This rocking beam carries two driven wheels, 72 mm in diameter, on one side of a small rover. With the pivot on its inner face as origin (x along, y up, z out, mm), the wheel axles are at (±54, −28), and the pivot is a 4.97 spigot with a 14 flange, clamped by an M3 screw with a 10 washer; the arm that carries it passes 5.1 inside the inner face with motor leads in between, so nothing but a 1 thick cable tie may stick out there, and its lug, a 60° arc of radius 10 and width 3 below the pivot, reaches 2.5 into this part to stop it at ±35°. Each warm gearmotor is 22.4 wide, reaches 54.5 from its axle toward the pivot, and has a 5.4 shaft stub that may be shortened, a tab 8 off its seat with an M2.5 screw 14 beyond the axle, and two holes of 3 diameter 20.6 before it, ±8.75; a cable tie 2.5 wide, round arm and motor 27.6 before the axle, holds it down; the pivot carries 17 N, and four are needed a year.

Two arms run straight from the pivot to the axles, so each motor lies along its own arm. The arm is 60.8 mm long and the motor takes 54.5 mm, which leaves 6.3 mm for the pivot washer's 5 mm radius.

The plate is 5 mm thick and 24 mm wide, in PETG for the motors' warmth. It prints on its inner face, with the motor bosses up, and the spigot's seat is reamed to 5 mm.

The narrow gap behind decides the details. The M2.5 heads sink into pockets 2.4 mm deep, whose roofs step so that they print as straight bridges. The shaft stubs are cut to 4 mm and end inside the plate.

A curved groove, 3.2 mm deep, takes the lug. It spans 130°: the lug's own 60° plus 35° each way. Two pegs at each motor take its torque, and a boss 8 mm high supports its tab. The cable tie keeps the motor down on its pegs; it stands 1 mm out behind, which leaves 4.1 mm of the gap for the leads.

CAD program (CadQuery, mm):

```python
"""Bogie."""

from math import atan2, cos, degrees, radians, sin
import cadquery as cq

M25_SNUG = 2.7
LEAD_IN, LAYER = 0.4, 0.2
SLIP = 0.2  # between the tab's boss and the gearmotor's nose; also shortens the first step of the pocket's roof
SPIGOT_BORE = 5
STOP_R = 10
LUG_HALF = 30
POCKET_W = 3.8
POCKET_DEPTH = 3.2
BOGIE_SWING = 35
PLATE_T, ARM_W, ARM_PAST = 5, 24, 6
BOGIE_HALF, BOGIE_DROP = 54, 28
SHAFT_HOLE, TAB_BOSS_D = 7.5, 7
DOWEL_D, DOWEL_H = 2.7, 3  # pegs in the gearmotor's two mounting holes
SINK_D, SINK_DEPTH = 5.4, 2.4  # the screw heads are sunk, to pass the arm that carries the bogie, and the motor leads
CASE_T = 18.6
CASE_NOSE = -11.2
CASE_MID = CASE_T / 2
TAB_X = -14
TAB_T = 2.6
MOUNT_X, MOUNT_Y = 20.6, 8.75


def polar(r, angle):
    return r * cos(radians(angle)), r * sin(radians(angle))


def sector(width, middle, half, height):
    """A piece of a ring about the origin, on the travel stops' radius."""
    radii = (STOP_R - width / 2, STOP_R + width / 2)
    wedge = (
        cq.Workplane()
        .polyline([(0, 0), *[polar(3 * radii[1], middle + k * half) for k in (-1, 0, 1)]])
        .close()
        .extrude(height)
    )
    return cq.Workplane().circle(radii[1]).circle(radii[0]).extrude(height).intersect(wedge)


def bore(d, thickness):
    """The cutter for a through bore with a lead-in at both mouths."""
    r = d / 2
    return (
        cq.Workplane("XZ")
        .polyline([(0, 0), (r + LEAD_IN, 0), (r, LEAD_IN), (r, thickness - LEAD_IN), (r + LEAD_IN, thickness), (0, thickness)])
        .close()
        .revolve(360, (0, 0, 0), (0, 1, 0))
    )


def arm(end):
    """A round-ended arm from the pivot to this centre."""
    return (
        cq.Workplane()
        .center(end.x / 2, end.y / 2)
        .slot2D(end.Length + ARM_W, ARM_W, degrees(atan2(end.y, end.x)))
        .extrude(PLATE_T)
    )


def past(axle, by):
    """The point so far beyond an axle, along its arm."""
    return cq.Vector(*axle) + cq.Vector(*axle).normalized() * by


def motor_seat(body, axle):
    """A hole for the shaft's idle end, a boss under the gearmotor's nose tab, and two pegs that take its torque."""

    def placed(shape):
        turn = degrees(atan2(-axle[1], -axle[0]))
        return shape.rotate((0, 0, 0), (0, 0, 1), turn).translate((*axle, 0))

    nose = cq.Workplane(origin=((CASE_NOSE - SLIP) / 2, 0, PLATE_T)).box(
        SLIP - CASE_NOSE, 2 * TAB_BOSS_D, CASE_MID, centered=(True, True, False)
    )
    boss = (
        cq.Workplane(origin=(TAB_X, 0, PLATE_T))
        .circle(TAB_BOSS_D / 2)
        .extrude(CASE_MID - TAB_T / 2)
        .cut(nose)
    )
    dowels = (
        cq.Workplane(origin=(0, 0, PLATE_T))
        .pushPoints([(MOUNT_X, k * MOUNT_Y) for k in (-1, 1)])
        .circle(DOWEL_D / 2)
        .extrude(DOWEL_H)
        .faces(">Z")
        .edges()
        .chamfer(LEAD_IN)
    )
    screw = cq.Workplane(origin=(TAB_X, 0, 0)).circle(M25_SNUG / 2).extrude(PLATE_T + CASE_MID)
    sink = cq.Workplane(origin=(TAB_X, 0, 0)).circle(SINK_D / 2).extrude(SINK_DEPTH)
    # two steps let the pocket's roof print as straight bridges
    roof = cq.Workplane(origin=(TAB_X, 0, SINK_DEPTH))
    step_1 = roof.box(
        M25_SNUG, (SINK_D ** 2 - M25_SNUG ** 2) ** 0.5 - SLIP, LAYER, centered=(True, True, False)
    )
    step_2 = roof.box(M25_SNUG, M25_SNUG, 2 * LAYER, centered=(True, True, False))

    for shape in (boss, dowels):
        body = body.union(placed(shape))
    for tool in (screw, sink, step_1, step_2, bore(SHAFT_HOLE, PLATE_T)):
        body = body.cut(placed(tool))
    return body


axles = [(k * BOGIE_HALF, -BOGIE_DROP) for k in (-1, 1)]
left, right = [arm(past(axle, ARM_PAST)) for axle in axles]
bogie = left.union(right).faces("|Z").edges().chamfer(LEAD_IN)
for axle in axles:
    bogie = motor_seat(bogie, axle)
bogie = bogie.cut(bore(SPIGOT_BORE, PLATE_T))
bogie = bogie.cut(sector(POCKET_W, -90, LUG_HALF + BOGIE_SWING, POCKET_DEPTH))

result = bogie
```
